- Posts that hold two perforated discs of a vial rack apart near their rims; eight in each rack, 800 a year.
- Distance between the discs: 17.
- Each post is held from both ends by an M2.5 x 10 screw. From below the screw passes 6 of plastic sheet, from above 3.
- Nearest vials: 16 across, their axes 12.1 from the post's axis. They are pushed in and out by hand and must not rub on it.
- Worst load: someone lifts the full rack, 25 N, by its rim at one post.
- Wet now and then with water, sugar solutions or ethanol, and always in view.

The upper screw reaches 7 mm into the post and the lower one 4 mm, so both ends are tapped 8 mm deep. With 17 mm between the faces the two core holes meet, and the post is simply drilled through.

Its diameter is 5 mm. That leaves a wall of 1.25 mm outside the thread and 1.6 mm of air to the nearest vials. Even 25 N on one post is only about 7 MPa in an M2.5 screw.

Stainless 303 is chosen because it turns and taps freely, which counts at 800 posts and 1,600 threads a year, and because it stays bright without a coating. The posts are turned from 5 mm bar, parted to length and chamfered 0.3 mm at both ends, so the faces sit flat on the discs.

The model, in OpenSCAD:

```openscad
// Rack spacer.

$fn = 96;

TIER_GAP = 17;
SPACER_D = 5;
SPACER_THREAD = 8;
THREAD_D = 2.5;
PITCH = 0.45;
LEAD_IN = 0.3;
eps = 0.01;

module bore(d, depth) {
    translate([0, 0, -depth])
        cylinder(d = d, h = depth + eps);
}

// A blind thread, drilled three pitches deeper.
module tapped(d, depth, pitch) {
    bore(d, depth);
    bore(d - pitch, depth + 3 * pitch);
}

difference() {
    hull() {
        cylinder(d = SPACER_D - 2 * LEAD_IN, h = TIER_GAP);
        translate([0, 0, LEAD_IN])
            cylinder(d = SPACER_D, h = TIER_GAP - 2 * LEAD_IN);
    }
    translate([0, 0, TIER_GAP])
        tapped(THREAD_D, SPACER_THREAD, PITCH);
    mirror([0, 0, 1])
        tapped(THREAD_D, SPACER_THREAD, PITCH);
}
```
